Four of these carry a drone's camera and keep the rotors' shake, 83 to 138 Hz, out of the picture. Together they hold about 100 g, hanging.

Each joins two level plates, 2 mm thick, with 8 mm holes in line. The plates' facing sides are 5 mm apart; take the middle of that gap as z = 0. It must go in by hand, without tools or glue, and not pull out in a hard landing, when each one sees about 4 N. In two of the four a loose safety pin, 3.8 across, runs through the middle and must not touch in normal flight. Its head, 11 across, lies over the damper's end.

The cradle should bounce well below the rotors' frequencies, at 25 Hz or less. Expect outdoor use from frost to 40 °C. With four in each aircraft, that makes 160,000 a year.

Softness comes from shape and material together. I use silicone of 30 Shore A, which stays soft in frost, and a hollow ball with a 1 mm wall between the plates. It is 14.5 mm across, so its wall bends rather than being squeezed. The bounce frequency is still to be tested.

At each end an 8 mm neck fills the plate's hole, and a flange of 12.6 mm grips behind it, 2.3 mm all round. The flange ends in a cone that starts at 8 mm, so it finds the hole and can be pushed through. The damper is 13 mm long and the same at both ends.

A 6 mm bore runs right through and leaves 1.1 mm round the safety pin.

It is pressed between two mould halves round a core pin. The core's bulge is 12.5 mm and must leave through the 6 mm bore. The silicone stretches to about twice its size for that, helped by air.

CAD program (CadQuery, mm):

```python
"""Damper."""

import cadquery as cq

PLATE_T = 2
UPPER_PLATE_Z = 86
LOWER_PLATE_Z = 79
DAMPER_HOLE, DAMPER_FLANGE, DAMPER_BALL, DAMPER_BORE, DAMPER_LIP = 8, 12.6, 14.5, 6, 2
DAMPER_WALL = 1
DAMPER_SHOULDER = 9.5


def damper_section():
    """From the damper's middle: where its ball, its neck and its lip end."""
    gap = (UPPER_PLATE_Z - LOWER_PLATE_Z - PLATE_T) / 2
    return gap, gap + PLATE_T, gap + PLATE_T + DAMPER_LIP


ball, neck, end = damper_section()
bore, hole, flange, shoulder = DAMPER_BORE / 2, DAMPER_HOLE / 2, DAMPER_FLANGE / 2, DAMPER_SHOULDER / 2

# each flange ends in a cone that starts in the plate's hole
upper = [
    (shoulder, ball - DAMPER_WALL),
    (bore, ball - DAMPER_WALL),
    (bore, end),
    (hole, end),
    (flange, end - 1),
    (flange, neck),
    (hole, neck),
    (hole, ball),
    (shoulder, ball),
]
lower = [(x, -z) for x, z in reversed(upper)]

damper = (
    cq.Workplane("XZ")
    .polyline(upper)
    .threePointArc((DAMPER_BALL / 2, 0), lower[0])
    .polyline(lower[1:], includeCurrent=True)
    .threePointArc((DAMPER_BALL / 2 - DAMPER_WALL, 0), upper[0])
    .close()
    .revolve(360, (0, 0, 0), (0, 1, 0))
)

result = damper
```
